Design the piece that carries the lower steel cap of a vacuum interrupter on its fixed copper stem. It closes the vacuum wall between the two and centres the cap.

Take the stem's shoulder as datum. The shoulder is 42 mm across, and from it a 39 mm shaft rises. The cap's floor is 1.5 mm sheet with a 76 mm hole. Its underside must lie 7 mm above the shoulder and is flat out to 93 mm across; outside that the cap slopes down and away, to 113 mm across at shoulder level.

A sideways push on the bottle, 200 N acting 327 mm above the cap's seat, passes through this joint. The joint must be gas-tight for 20 years after assembly in vacuum at about 800 °C. Yearly need: 6,000.

The joint has to stay even while everything is heated to 800 °C. Copper grows with the copper stem, so I use oxygen-free copper and braze both joints.

The body is 88 mm across and 7 mm high, which puts the cap at its height and gives it a seat 6 mm wide. The 65 N·m from the sideways push stresses that ring to about 2.2 MPa. A pilot 75.8 mm across and 2 mm high centres the cap's 76 mm hole and stands 0.5 mm through the sheet.

The bore is 39.1 mm, which leaves 0.1 mm for filler round the shaft. A 0.2 mm chamfer at its foot clears the corner of the stem's shoulder.

It is turned from a sawn slug. Bore, pilot and seat are cut in one chucking, so the cap runs true to the stem.

CAD program (CadQuery, mm):

```python
"""Cap pad."""

import cadquery as cq

BRAZE_GAP = 0.1  # room for the filler
PLAY = 0.2  # of the pilot in the cap's punched hole; also the size of the chamfer
CAP_H = 13
CAP_FLOOR_Z = 6
PASSAGE_D, PILOT_H = 76, 2  # the cap's hole, and the height of the pilot that centres it
PILOT_D = PASSAGE_D - PLAY
FIXED_INNER_D = 39
PAD_D, PAD_BORE, PAD_H = 88, FIXED_INNER_D + BRAZE_GAP, CAP_H - CAP_FLOOR_Z  # carries the lower cap

pad = (
    cq.Workplane("XY")
    .circle(PAD_D / 2)
    .extrude(PAD_H)
    .faces(">Z")
    .workplane()
    .circle(PILOT_D / 2)
    .extrude(PILOT_H)
    .faces(">Z")
    .workplane()
    .hole(PAD_BORE)
    .faces("<Z")
    .edges(cq.selectors.RadiusNthSelector(0))
    .chamfer(PLAY)
)

result = pad
```
